- Front left upright of a welded machine cabinet; it also houses the captive bolt that locks the door.
- Datum: underside of the lower end plate, and the upright's front face.
- It stands between two 60 x 60 mm end plates, from 15 to 573 mm high.
- Rails 60 mm wide are welded to its inner and rear faces, at 4 to 64 mm and at 557 to 587 mm.
- Bolt axis: 433 mm high, 15 mm behind the front face, running sideways through the upright.
- The inner face takes a bought M5 threaded insert, body 7 mm. The outer face takes an M6 one, body 9 mm, through which a key reaches the bolt. Both have rims 1 mm larger than their bodies, to lie flush.
- The bolt's head and a 20 mm sleeve move inside, between the inserts.
- Load: up to 1,750 N downward, when the cabinet rocks on two feet.
- Indoors, with occasional splashes; 200 a year.

The end plates and rails fix a 60 mm square, and the bolt needs a hollow one. I take S235 square tube with a 2.5 mm wall, sawn to 558 mm. At the bolt's holes about 518 mm² remain, so 1,750 N gives 3.4 MPa; the wall is there for welding and for gripping the inserts, not for strength.

Two holes on one axis are drilled in a jig, 418 mm from the lower end and 15 mm behind the front face. The inner one is 7 mm and the outer one 9 mm, each countersunk 0.5 mm so that the insert's rim lies flush. The M6 insert lets a key through but is too narrow for the M5 bolt's 8.5 mm head, so the bolt can't be lost.

The model, in build123d:

```python
"""Lock leg, drawn lying down: +x is up, with x = 0 at mid-length, 294 above the underside of the lower end plate.
The front face is y = 30, the outer face z = 0 and the inner face z = 60."""

import math
from collections import namedtuple
from functools import cache
from build123d import *

UP = (0, 0, 1)
DOWN = (0, 0, -1)
PITCH = {3: 0.5, 4: 0.7, 5: 0.8, 6: 1, 8: 1.25, 10: 1.5, 12: 1.75, 16: 2}  # ISO 261, coarse
RIVET_NUT_HOLE = {5: 7, 6: 9}
RIVET_NUT_RIM = 0.5
DRILL_POINT = 140
CABINET_TOP = 700
TUBE = 60
TUBE_WALL = 2.5
TUBE_R = 5
END_PLATE_T = 15
CABINET_LOW = 112
LEG_L = CABINET_TOP - CABINET_LOW - 2 * END_PLATE_T
DOOR_BOLT_Y = 15
DOOR_BOLT_Z = 545
CUT = Mode.SUBTRACT
Holes = namedtuple("Holes", "kind d depth way points through sink sink_depth", defaults=(False, 0, 0))


def both(width):
    return -width / 2, width / 2


def facing(point, way, across=None):
    """The place at point whose z runs along way."""
    return Plane(origin=point, x_dir=across, z_dir=way).location


def outline(plane, corners):
    """A sketch through corners (u, v), or (u, v, radius) where they are round."""
    clockwise = sum(a[0] * b[1] - a[1] * b[0] for a, b in zip(corners, [*corners[1:], corners[0]])) < 0
    with BuildSketch(plane) as sketch:
        Polygon(*[c[:2] for c in corners[:: -1 if clockwise else 1]], align=None)
        for u, v, radius in (c for c in corners if len(c) == 3):
            fillet(sketch.vertices().sort_by_distance((u, v, 0))[0], radius)
    return sketch.sketch


def oblong(us, vs, radius=0):
    return [(u, v, radius)[: 3 if radius else 2] for u, v in ((us[0], vs[0]), (us[1], vs[0]), (us[1], vs[1]), (us[0], vs[1]))]


def prism(plane, corners, length, mode=Mode.ADD, taper=0):
    extrude(outline(plane, corners), length, taper=taper, mode=mode)


def turned(*profile, mode=Mode.ADD):
    """A revolve about z through (diameter, z)."""
    revolve(outline(Plane.XZ, [(d / 2, z) for d, z in profile]), Axis.Z, mode=mode)


def for_rivet_nuts(way, points, size=5):
    return Holes("rivet", RIVET_NUT_HOLE[size], TUBE_WALL, way, points, True)


def pilot(holes):
    """Diameter and full-diameter depth of the drilled hole."""
    if holes.kind == "tap":
        return round(round((holes.d - PITCH[holes.d]) * 20 + 1e-6) / 20, 2), holes.depth + (0 if holes.through else 3 * PITCH[holes.d])
    return (holes.d - 0.2, holes.depth + 1) if holes.kind == "ream" else (holes.d, holes.depth)


@cache
def hole_shape(holes):
    d, depth = pilot(holes)
    mouth = [(holes.sink, 0), (holes.sink, holes.sink_depth), (holes.d, holes.sink_depth)] if holes.sink else [(holes.d, 0)]
    if holes.kind == "rivet":
        mouth = [(d + 2 * RIVET_NUT_RIM, 0), (d, RIVET_NUT_RIM)]
    step = [(d, holes.depth), (d, depth)] if d < holes.d else []
    point = depth + d / 2 / math.tan(math.radians(DRILL_POINT / 2))
    with BuildPart() as hole:
        turned((0, 0), *mouth, (holes.d, holes.depth), *([(0, holes.depth)] if holes.through else [*step, (0, point)]))
    return hole.part


def drill(*sets):
    for holes in sets:
        shape = hole_shape(holes._replace(way=None, points=None))
        with Locations(*[facing(p, holes.way) for p in holes.points]):
            add(shape, mode=CUT)


def tube(length, height):
    """A length of hollow section along x, standing on z = 0."""
    ends, wall = Plane.YZ.offset(-length / 2), TUBE_WALL
    prism(ends, oblong(both(TUBE), (0, height), TUBE_R), length)
    prism(ends, oblong(both(TUBE - 2 * wall), (wall, height - wall), TUBE_R - wall), length, CUT)


BOLT_ON_LEG = (DOOR_BOLT_Z - (CABINET_LOW + CABINET_TOP) / 2, TUBE / 2 - DOOR_BOLT_Y)
LOCK_LEG_HOLES = [for_rivet_nuts(DOWN, [(*BOLT_ON_LEG, TUBE)]), for_rivet_nuts(UP, [(*BOLT_ON_LEG, 0)], 6)]  # the outer nut guides the key and keeps the bolt in

with BuildPart() as leg:
    tube(LEG_L, TUBE)
    drill(*LOCK_LEG_HOLES)

result = leg.part
```
